A forked pivot has a flanged pin pushed in from one side. You design the piece that closes the other side, supports the pin there and clamps the bearings. All distances are from the fork's mid-plane.

The cheek has a 60 mm bore from 40 to 75 mm. The pin's 50 mm bearing seat ends at 34 mm; from there a nose 39.98 mm in diameter goes on to 59 mm, with an M16 thread in its end. The nose is faced at assembly to set the bearings' preload. The last bearing ring, bore 50 mm, with its thin sealing ring, ends at 37.3 mm, and must be pressed there.

The cheek takes 35 kN of radial load at peak, reversing. An M16 socket screw should do the clamping, its head protected. Each machine has two such pivots, so 120 a year.

The closing piece must carry load from nose to cheek and press on the bearing ring, while the preload stays adjustable. I turn it as one stepped sleeve in 42CrMo4.

- **Outside:** 59.98 mm in the cheek. A 49.9 mm lip enters the ring's bore by 2.3 mm, and the step behind it presses the sealing ring and bearing.
- **Inside:** a 40 mm bore takes the nose and ends in a floor at 59 mm. The screw pulls this floor against the nose, so facing the nose sets the preload.
- **Head:** a 96 mm flange starts at 76 mm, 1 mm off the cheek. If it touched, the cheek would take the clamping force meant for the bearings.

The M16 head sits in a 28 mm counterbore and ends 1 mm below the surface. Between nose and cheek the wall is 10 mm. The contact with the nose is loaded most: 35 kN on 40 × 22 mm, 40 MPa.

CAD program (CadQuery, mm):

```python
"""Link collar."""

import cadquery as cq

CLEAR = {3: 3.4, 4: 4.5, 5: 5.5, 6: 6.6, 8: 9, 10: 11, 12: 13.5, 16: 17.5, 20: 22}  # ISO 273
WIDE_SLIP = 0.1
PUSH = 0.02
FORK_OUT = 75
PIN_D = 60
PIN_FLANGE_T = 12
CONE_Y, SEAL_RING_T = 37, 0.3  # back faces of the link's bearings, and the sealing rings clamped on them
PIN_NOSE_D, PIN_NOSE_Y = 40, 59  # the pin's nose stands in the collar, so that both cheeks of the fork carry it

edge = 1
start, shoulder = CONE_Y - 2, CONE_Y + SEAL_RING_T
flange, top = FORK_OUT + 1, FORK_OUT + PIN_FLANGE_T
seat = FORK_OUT - 5
spigot_r, body_r, flange_r = (50 - WIDE_SLIP) / 2, (PIN_D - PUSH) / 2, 96 / 2
nose_r, screw_r, head_r = PIN_NOSE_D / 2, CLEAR[16] / 2, 28 / 2

# Half section (radius, z), with every outer corner chamfered
LINK_COLLAR = [
    (spigot_r - edge, start),
    (spigot_r, start + edge),
    (spigot_r, shoulder),
    (body_r - edge, shoulder),
    (body_r, shoulder + edge),
    (body_r, flange),
    (flange_r - edge, flange),
    (flange_r, flange + edge),
    (flange_r, top - edge),
    (flange_r - edge, top),
    (head_r + edge, top),
    (head_r, top - edge),
    (head_r, seat),
    (screw_r + edge, seat),
    (screw_r, seat - edge),
    (screw_r, PIN_NOSE_Y + edge),
    (screw_r + edge, PIN_NOSE_Y),
    (nose_r, PIN_NOSE_Y),
    (nose_r, start + edge),
    (nose_r + edge, start),
]

result = cq.Workplane("XZ").polyline(LINK_COLLAR).close().revolve(360, (0, 0), (0, 1))
```
